A racing quadcopter's battery lies on this plate, which also clamps four arm roots from above. Datum: centre of its underside; x to the aircraft's left, y aft, z up.

- M5 bolts rise at (±15.25, ±61.5) and go on through plastic mounts above. The roots' clamp, 4 kN a bolt, must not depend on the plastic.
- M4 screws rise at (±32.15, ±69.02) and end at z = 4.24; 2.5 kN each. Nothing of them may stand above the plate.
- The 12.5 wide roots run outward from the M5 bolts at 24° to the x axis and end 23.5 out.
- M3 x 10 button-head screws from above at (±16, -6.5), into columns tapped 8 deep. The heads are 5.7 across and 1.65 high.
- The mounts' inner faces stand at y = ±67.7.
- An aerial plug, 9.2 over its corners, passes the tail edge, sloping down and forward at 40° from vertical; its axis crosses z = 0 at y = 67.6.
- Flat top for a 110 x 40 battery.
- 165 to 215 g; 100 a year; wet grass.

To keep plastic out of the clamp, the plate itself has to be the nut. I tap it M5 and M4, and choose stainless steel 304, 4.76 mm thick: nearly one diameter of thread for the M5, and the M4 tips end 0.5 mm below the top. A 5 mm countersink opens each M4 thread there.

The blank is laser-cut, 44 x 135 mm, with an ear over each root. It ends 0.2 mm from the mounts' faces.

In the tail, a round-ended notch 11 mm wide and 7 mm deep lets the plug past. On the underside the sloping plug reaches about 6 mm forward of its axis, to y = 61.6; the notch ends at 60.5.

Two recesses, 38 mm wide and 2 mm deep, bring the mass to about 195 g. They are in the underside, so they leave the battery's face whole, and they spare the threads and a rib at the columns.

On a plain top, the two M3 heads would stand 1.65 mm proud under the battery and could dent its cells. So each M3 hole has a counterbore from above, 6.5 mm wide and 1.8 mm deep, which sinks the head 0.15 mm below the top. The rib leaves 2.96 mm of steel under it, and the screws reach 7.04 mm into the columns' 8 mm of thread.

The part in build123d (millimetres):

```python
"""Top plate. Main bolts and ear screws are screwed into it, so that the roots are clamped in metal alone."""

import math
from build123d import *

M5 = 5
M4 = 4
M3_CLEAR = 3.2
LEAD_IN = 0.4
BOLT_X, BOLT_Y = 15.25, 61.5
ARM_ANGLE = 24  # from the cross axis
EAR_PITCH = 18.5  # main bolt to ear screw
CORNERS = [(-1, -1), (1, -1), (1, 1), (-1, 1)]
ROOT_W, ROOT_L, ROOT_R = 12.5, 23.5, 2.5  # the plate's ears have the same outline
PLATE_T, PLATE_W, PLATE_L = 4.76, 44, 135
FLANK_R, NOSE_R = 6, 20
RECESS_W, RECESS_END, RECESS_DEPTH, RECESS_R = 38, 50, 2, 6  # in the underside, to save mass
RIB_W = 11  # between the recesses, where the standoffs stand
NOTCH_W, NOTCH_L, NOTCH_CORNER_R = 11, 7, 1.5  # lets the aerial's plug past the top plate's tail
EAR_MOUTH_D = 5  # countersink over each ear screw's tip
HEAD_SINK_D, HEAD_SINK_DEPTH = 6.5, 1.8  # sinks the standoff screws' heads below the battery
STANDOFF_X = 16
STANDOFF_Y = -6.5


def polar(start, angle, along, across=0):
    """The point that lies along a heading from start, and across it to the left."""
    c, s = math.cos(math.radians(angle)), math.sin(math.radians(angle))
    return (start[0] + along * c - across * s, start[1] + along * s + across * c)


def meet(a, heading_a, b, heading_b):
    """Where the lines through a and b cross."""
    dx, dy = polar((0, 0), heading_b, 1)
    run = ((b[0] - a[0]) * dy - (b[1] - a[1]) * dx) / math.sin(math.radians(heading_b - heading_a))
    return polar(a, heading_a, run)


def rounded_outline(corners):
    """A sketch through (point, radius) corners."""
    with BuildSketch(mode=Mode.PRIVATE) as sketch:
        Polygon(*[point for point, _ in corners], align=None)
        for point, radius in corners:
            if radius:
                fillet(sketch.vertices().sort_by_distance((*point, 0))[0], radius)
    return sketch.sketch


def about_x(half):
    """The corners on the +y side, and then their mirror images."""
    return half + [((x, -y), r) for (x, y), r in reversed(half) if abs(y) > 1e-6]


def about_y(half):
    """The corners on the +x side, and then their mirror images."""
    return half + [((-x, y), r) for (x, y), r in reversed(half)]


def four(point):
    return [(sx * point[0], sy * point[1]) for sx, sy in CORNERS]


BOLT = (BOLT_X, BOLT_Y)
MAIN_HOLES = four(BOLT)
EAR_HOLES = four(polar(BOLT, ARM_ANGLE, EAR_PITCH))
STANDOFF_HOLES = [(-STANDOFF_X, STANDOFF_Y), (STANDOFF_X, STANDOFF_Y)]
RECESSES = [(-RECESS_END, STANDOFF_Y - RIB_W / 2), (STANDOFF_Y + RIB_W / 2, RECESS_END)]


def plate_outline(notched=False):
    """A slim body with an ear over each arm root."""
    ear_in, ear_out = (polar(BOLT, ARM_ANGLE, ROOT_L, side * ROOT_W / 2) for side in (-1, 1))
    quarter = [
        (meet(ear_in, ARM_ANGLE, (PLATE_W / 2, 0), 90), FLANK_R),
        (ear_in, ROOT_R),
        (ear_out, ROOT_R),
        (meet(ear_out, ARM_ANGLE, (0, PLATE_L / 2), 0), NOSE_R),
    ]
    with BuildSketch(mode=Mode.PRIVATE) as sketch:
        add(rounded_outline(about_x(about_y(quarter))))
        if notched:
            with Locations((0, PLATE_L / 2)):
                SlotOverall(2 * NOTCH_L, NOTCH_W, rotation=90, mode=Mode.SUBTRACT)
            fillet(sketch.vertices().sort_by_distance((0, PLATE_L / 2, 0))[:4].group_by(Axis.Y)[-1], NOTCH_CORNER_R)
    return sketch.sketch


def recesses():
    with BuildSketch(mode=Mode.PRIVATE) as sketch:
        for front, back in RECESSES:
            with Locations((0, (front + back) / 2)):
                RectangleRounded(RECESS_W, back - front, RECESS_R)
    return sketch.sketch


def lead_ins(piece, d, side):
    """The mouths of the holes of that size, on the side (-1 under, 1 upper) from which their screws enter."""
    circles = piece.edges().filter_by(GeomType.CIRCLE).filter_by(lambda e: e.is_closed and abs(e.radius - d / 2) < 1e-3)
    return circles.group_by(Axis.Z)[-1 if side > 0 else 0]


with BuildPart() as plate:
    extrude(plate_outline(notched=True), amount=PLATE_T)
    extrude(recesses(), amount=RECESS_DEPTH, mode=Mode.SUBTRACT)
    with Locations(*MAIN_HOLES):
        Hole(M5 / 2)  # tapped
    with Locations(*[(*p, PLATE_T) for p in EAR_HOLES]):
        CounterSinkHole(M4 / 2, EAR_MOUTH_D / 2, counter_sink_angle=90)  # tapped
    with Locations(*[(*p, PLATE_T) for p in STANDOFF_HOLES]):
        CounterBoreHole(M3_CLEAR / 2, HEAD_SINK_D / 2, HEAD_SINK_DEPTH)
    chamfer(lead_ins(plate, M3_CLEAR, 1), LEAD_IN)

result = plate.part
```
